Visible cover for the back of a prosthetic hand, over its circuit board. 600 a year. x across, y toward the back, z up from the wrist face.

- It continues the glove's outside flush: x = -40.5 to 39 at z = 66, -42.5 to 40.5 at z = 96, back at y = 23.
- The glove's edge crosses the heel near z = 42, climbs the sides near y = 13, and slopes forward from z = 82 (little finger) and 90 (thumb) to the glove's top, which it meets at y = 4.7, z = 87 and at y = 3.1, z = 96. The cover must trap the glove's lip there.
- Above the glove's top, a metal rim covers the palm side. Its back edge is at y = 0.4.
- Under the glove at the heel, a lining ends near z = 41 with its inside at y = 20.5.
- Three frame lugs with 2.4 mm holes have back faces at (x, y, z) = (-36.5, 7.5, 104.5), (-1, 11.5, 110), (35, 7.5, 109.5). Screws come from the palm side, 5 mm past these faces.
- An oval button, 13.4 x 19.4 mm, at x = -1, z = 97.6.
- Finger knuckles move ahead of its top edge.
- Knocks, sweat, splashes.

No screw should show on the back of the hand, and the given ones come from the palm side. So the shell has three blind bosses, 4.4 mm across at the foot with 1 degree of draft. Their 1.8 mm holes are 5.5 mm deep, for tapping screws of 2.2 mm.

All three screws are near the knuckles. The wrist end is held by a tongue 12 mm wide that slips behind the heel lining: its outer face is at y = 20.2, and it reaches down to z = 40. The shell is laid on 2.6 mm too high and then slid down, which hooks the tongue in and closes the shell's edge on the glove's lip.

Above the glove's top, the shell meets the rim at once: it reaches forward to y = 0.6, which leaves a seam of 0.2 mm, and down to the glove's top at z = 87 (little finger) and 96 (thumb). If its edge sloped on past the glove and curved up into the line of the rim, it would meet the rim only at z = 93 and 101. That would leave an open corner on each side, about 4.3 mm wide and 6 mm high by the little finger and 2.7 x 5 mm by the thumb, where splashes get in.

The wall is 1.8 mm of PC-ABS, for knocks. The sides have 1.2 degrees of draft, so the mould opens straight toward the back. The top rolls over behind the knuckles and is open ahead of them, which leaves the fingers free. The button's hole is 13.5 x 19.5 mm, a close fit all round.

CAD program (CadQuery, mm):

```python
"""Back shell."""

import math
import cadquery as cq

BACK = (0, 1, 0)
FAR = 150  # cutters reach this far
PALM_ROWS = [(28.2, -24, 24, -24, 24, 2, 2, 0), (33, -26.5, 26, -23.2, 23.6, 2.3, 2.1, 0), (40, -33, 32, -21.4, 23.2, 2.9, 2.4, 0), (50, -37.5, 36.6, -19.2, 23, 3.4, 2.7, 0),
             (66, -40.5, 39, -16.6, 23, 3.6, 2.8, 1.5), (82, -42, 40, -14.8, 23, 3.6, 3, 3), (96, -42.5, 40.5, -14, 23, 3.6, 3.1, 3.5), (112, -42, 40.4, -14, 22.8, 3.5, 3.1, 3.5), (130, -40.5, 39, -14, 22, 3.4, 3.1, 3.5)]
HOLLOW_X, HOLLOW_W = 2, 19
SHELL_WALL = 1.8
RIM_WALL = 1.5
GLOVE_LINE = [(-48, 85.5), (-28, 90.4), (-12, 93.6), (7, 95.8), (26, 96.6), (48, 96)]  # (x, z) of the glove's top
KNUCKLE_LINE = [(-48, 114), (-40, 118), (-31, 120.7), (-21.5, 120), (-11.5, 123.8), (-1.5, 123), (9, 126.6), (19.5, 123.4), (29, 124.6), (38, 122.4), (48, 118)]
SHOULDER = [(-4, -0.3), (3, -0.15), (10, 0.1), (14, 0.9), (17.5, 2.8), (20.5, 6.3), (22.5, 10.5), (24.5, 17)]  # y, drop of the back shell below the knuckle line
SHELL_EDGE_Y, SHELL_FOOT = 0.6, 42.5
SHELL_FLAP = (85, 96.5)  # height at which the side flaps begin, on the little finger's side and on the thumb's
BUTTON_AT, BUTTON_W, BUTTON_H = (-1, 97.6), 13.5, 19.5
SHELL_SCREWS, TAPPER_LENGTH = [(-36.5, 4.5, 104.5, 7.5), (-1, 8.5, 110, 11.5), (35, 4.5, 109.5, 7.5)], 9.5  # x, y of the frame's front, z, y of its back


def outline(work, points):
    """A closed wire through corners (u, v), or (u, v, radius) where they are rounded. The first corner is sharp."""
    work = work.moveTo(*points[0])
    for before, p, after in zip(points, points[1:], points[2:] + points[:1]):
        if len(p) == 2:
            work = work.lineTo(*p)
            continue
        at = cq.Vector(*p[:2])
        a, b = (cq.Vector(*before[:2]) - at).normalized(), (cq.Vector(*after[:2]) - at).normalized()
        half = a.getAngle(b) / 2
        start = at + a * (p[2] / math.tan(half))
        middle = at + (a + b).normalized() * (p[2] / math.sin(half) - p[2])
        end = at + b * (p[2] / math.tan(half))
        work = work.lineTo(start.x, start.y).threePointArc((middle.x, middle.y), (end.x, end.y))
    return work.close()


def across(points, width=FAR):
    """A side view (y, z) drawn out along x."""
    return cq.Workplane("YZ", origin=(-width / 2, 0, 0)).polyline(points).close().extrude(width)


def peg(at, d, length, draft):
    """A tapered peg that runs back from a point."""
    return cq.Solid.makeCone(d / 2, d / 2 + length * math.tan(math.radians(draft)), length, cq.Vector(*at), cq.Vector(*BACK))


def row_at(rows, share):
    """The row at a share of the way along a body, on curves that never overshoot the given rows."""
    steps = [math.hypot(b[0] - a[0], max(abs(v - u) for u, v in zip(a[1:5], b[1:5]))) for a, b in zip(rows, rows[1:])]
    rates = [[(v - u) / h for u, v in zip(a, b)] for a, b, h in zip(rows, rows[1:], steps)]
    slopes = [rates[0], *([2 * p * q / (p + q) if p * q > 0 else 0 for p, q in zip(a, b)] for a, b in zip(rates, rates[1:])), rates[-1]]
    s, k = share * sum(steps), 0
    while k < len(steps) - 1 and s > steps[k]:
        s, k = s - steps[k], k + 1
    t, h = s / steps[k], steps[k]
    return [(1 + 2 * t) * (1 - t) ** 2 * a + t * (1 - t) ** 2 * h * p + t * t * (3 - 2 * t) * b + t * t * (t - 1) * h * q for a, b, p, q in zip(rows[k], rows[k + 1], slopes[k], slopes[k + 1])]


def skin_point(row, angle, draft):
    """A point of a row's outline: 0 to pi runs over the back, 0 to -pi over the front."""
    z, x0, x1, front, back, full_back, full_front, hollow = row
    high, power = (back, full_back) if angle > 0 else (front, full_front)
    rise = round(abs(math.sin(angle)), 12) ** (2 / power)
    x = (x0 + x1) / 2 + ((x1 - x0) / 2 - draft * abs(high) * rise) * math.copysign(abs(math.cos(angle)) ** (2 / power), math.cos(angle))
    return cq.Vector(x, rise * (high + (angle < 0) * hollow * math.exp(-((x - HOLLOW_X) / HOLLOW_W) ** 2)), z)


def spaced(points, count):
    """Points at even steps along a fine line of points."""
    run = [0]
    for a, b in zip(points, points[1:]):
        run.append(run[-1] + (b - a).Length)
    spots, i = [], 0
    for k in range(1, count):
        s = run[-1] * k / count
        while run[i + 1] <= s:
            i += 1
        spots.append(points[i] + (points[i + 1] - points[i]) * ((s - run[i]) / (run[i + 1] - run[i])))
    return [points[0], *spots, points[-1]]


def row_wire(row, draft, count):
    edges = []
    for side in (1, -1):
        points = spaced([skin_point(row, side * k * math.pi / 200, draft) for k in range(201)], count)
        ways = [cq.Vector(-draft, way * side, 0).normalized() * (points[1] - points[0]).Length for way in (1, -1)]
        edges.append(cq.Edge.makeSpline(points, tangents=ways, parameters=list(range(count + 1)), scale=False))
    return cq.Wire.assembleEdges(edges)


def body(rows, wall=0, draft=0, count=8, sections=14):
    """A smooth solid along z through rows. With wall: the room inside it, which runs 1 past both ends."""
    if wall:
        near = [(rows[max(k - 1, 0)], rows[min(k + 1, len(rows) - 1)]) for k in range(len(rows))]
        rows = [(r[0], *(r[i] + wall * math.hypot(1, (b[i] - a[i]) / (b[0] - a[0])) * (1 if i % 2 else -1) for i in range(1, 5)), *r[5:]) for r, (a, b) in zip(rows, near)]
        rows = [(rows[0][0] - 1, *rows[0][1:]), *rows[1:-1], (rows[-1][0] + 1, *rows[-1][1:])]
    return cq.Solid.makeLoft([row_wire(row_at(rows, k / (sections - 1)), draft, count) for k in range(sections)])


PALM_DRAFT = math.tan(math.radians(1.2))


def palm(wall=0):
    return cq.Workplane(obj=body(PALM_ROWS, wall, draft=PALM_DRAFT, count=18, sections=18))


def under(line, y, drop=0):
    """The palm view, at y, of all that lies below a smooth line."""
    return (
        cq.Workplane("XZ", origin=(0, y, 0))
        .spline([(x, z - drop) for x, z in line])
        .lineTo(line[-1][0], 0)
        .lineTo(line[0][0], 0)
        .close()
    )


def shoulder(wall=0):
    """All that lies below the rolling top of the back shell."""
    near = [(SHOULDER[max(k - 1, 0)], SHOULDER[min(k + 1, len(SHOULDER) - 1)]) for k in range(len(SHOULDER))]
    leans = [math.atan2(b[1] - a[1], b[0] - a[0]) for a, b in near]
    wires = [under(KNUCKLE_LINE, y - wall * math.sin(lean), drop + wall * math.cos(lean)).val() for (y, drop), lean in zip(SHOULDER, leans)]
    return cq.Workplane(obj=cq.Solid.makeLoft(wires))


def shell_field():
    """The part of the palm's skin that the back shell takes below the glove's top."""
    wires = []
    for x, flap in zip((-60, 60), SHELL_FLAP):
        edge = [(SHELL_EDGE_Y, FAR), (SHELL_EDGE_Y, flap + 4, 6), (10.5, flap - 5, 12), (13, SHELL_FOOT - 0.5, 8), (45, SHELL_FOOT + 1.2), (45, FAR)]
        wires.append(outline(cq.Workplane("YZ", origin=(x, 0, 0)), edge).val())
    return cq.Workplane(obj=cq.Solid.makeLoft(wires, True))


SHELL_TONGUE = [(18.8, 40), (20.2, 40), (20.2, SHELL_FOOT), (22, SHELL_FOOT), (22, 44.4), (18.8, 44.2)]
SHELL_TONGUE_W = 12


SHELL_LIP = [(-38.6, -5), (-38.6, 9.6, 3), (-22, 9.6), (-19, 12.1), (-2, 12.1), (1, 13.1), (17, 13.1), (21, 10.6), (37, 10.6, 3), (37, -5)]  # (x, y): the top is open ahead of this


def shell_mouth():
    lip = outline(cq.Workplane("XY", origin=(0, 0, 113)), SHELL_LIP).extrude(20)
    return lip.union(across([(-1, 109.3), (7, 122), (7, 135), (-1, 135)]))


glove = under(GLOVE_LINE, FAR / 2).extrude(FAR).cut(shell_field())

room = palm(SHELL_WALL).intersect(shoulder(SHELL_WALL))
for x, _, z, y in SHELL_SCREWS:
    room = room.cut(cq.Workplane(obj=peg((x, y, z), 4.4, 15, 1)))

button = (
    cq.Workplane("XZ", origin=(0, FAR / 2, 0))
    .center(*BUTTON_AT)
    .ellipse(BUTTON_W / 2, BUTTON_H / 2)
    .extrude(FAR / 2 - 15)
)

shell = (
    palm()
    .intersect(across([(SHELL_EDGE_Y, 0), (40, 0), (40, FAR), (SHELL_EDGE_Y, FAR)]))
    .cut(glove)  # the glove's place; above its top, the shell runs forward to the rim
    .intersect(shoulder())
    .cut(room)
    .cut(shell_mouth())
    .cut(button)
    .union(across(SHELL_TONGUE, SHELL_TONGUE_W))
)
for x, front, z, y in SHELL_SCREWS:
    shell = shell.cut(cq.Workplane(obj=peg((x, y, z), 1.8, front - RIM_WALL + TAPPER_LENGTH + 0.5 - y, -0.6)))

result = shell
```
